Three of these pick up muscle signals from the skin of an upper arm, inside a prosthetic socket. That makes 150 a year.

Working inward from the socket's wall, each electrode stands on a 0.3 mm solder tag that takes its signal away. Around it lies foam 3 mm thick with an 8 mm hole, its outer face level with the tag's inner face. The skin rests on the foam, and contact must survive small shifts of the limb. An M3 countersunk screw, 6 mm long, comes from outside, passes 2.6 mm of wall and the tag, and holds the electrode. The nearest neighbour is 25 mm away, centre to centre.

It is worn all day in sweat, against bare skin, and must not hurt under strap pressure.

Sweat and all-day skin contact call for 316 stainless, passivated. The piece is round throughout, so it is turned from bar: stem and thread first, then the dome, held by the stem.

A 7 mm stem, 3 mm long, fills the foam's thickness inside its 8 mm hole. The 15 mm head then rests on the foam and stands 4 mm proud of it, which keeps it pressed into the skin when the limb shifts. Its face is a shallow dome above a 1 mm rim. Left sharp, either edge of that rim could cut into the skin under strap pressure: the dome meets it at a corner of 134°, and its lower edge is square and comes free where the skin presses the foam down beside the head. Both are therefore rounded to a radius of 0.5 mm, which leaves 0.3 mm of the rim straight between them.

The screw has 6 - 2.6 - 0.3 = 3.1 mm left for the electrode. The M3 thread is 4 mm deep, so the screw clamps before it bottoms. The drilled hole ends at 4.9 mm, which leaves 2.1 mm of metal under the crown.

CAD program (OpenSCAD, mm):

```openscad
// Electrode.

$fn = 96;

FOAM_T = 3;
ELECTRODE_D = 15;
ELECTRODE_STEM = 7;
ELECTRODE_DOME = 4;
ELECTRODE_RIM = 1;
ELECTRODE_EDGE = 0.5;  // radius of the rim's two edges, which touch the skin
ELECTRODE_TAP = 4;

eps = 0.01;

// the dome's sphere, through its top and the rim's upper edge
dome_h = ELECTRODE_DOME - ELECTRODE_RIM;
dome_r = (pow(ELECTRODE_D / 2, 2) + pow(dome_h, 2)) / (2 * dome_h);

module bore(d, high) {
    translate([0, 0, -eps])
        cylinder(d = d, h = high + eps);
}

module cap() {
    offset(r = ELECTRODE_EDGE) offset(delta = -ELECTRODE_EDGE)
        intersection() {
            translate([0, FOAM_T + ELECTRODE_DOME - dome_r])
                circle(dome_r, $fn = 192);
            translate([-ELECTRODE_D / 2, FOAM_T])
                square([ELECTRODE_D, ELECTRODE_DOME + 1]);
        }
}

module half() {
    square([ELECTRODE_STEM / 2, FOAM_T + eps]);
    intersection() {
        cap();
        square([ELECTRODE_D, FOAM_T + ELECTRODE_DOME + 1]);
    }
}

difference() {
    rotate_extrude() half();
    bore(3, ELECTRODE_TAP);
    bore(2.5, ELECTRODE_TAP + 0.9);
}
```
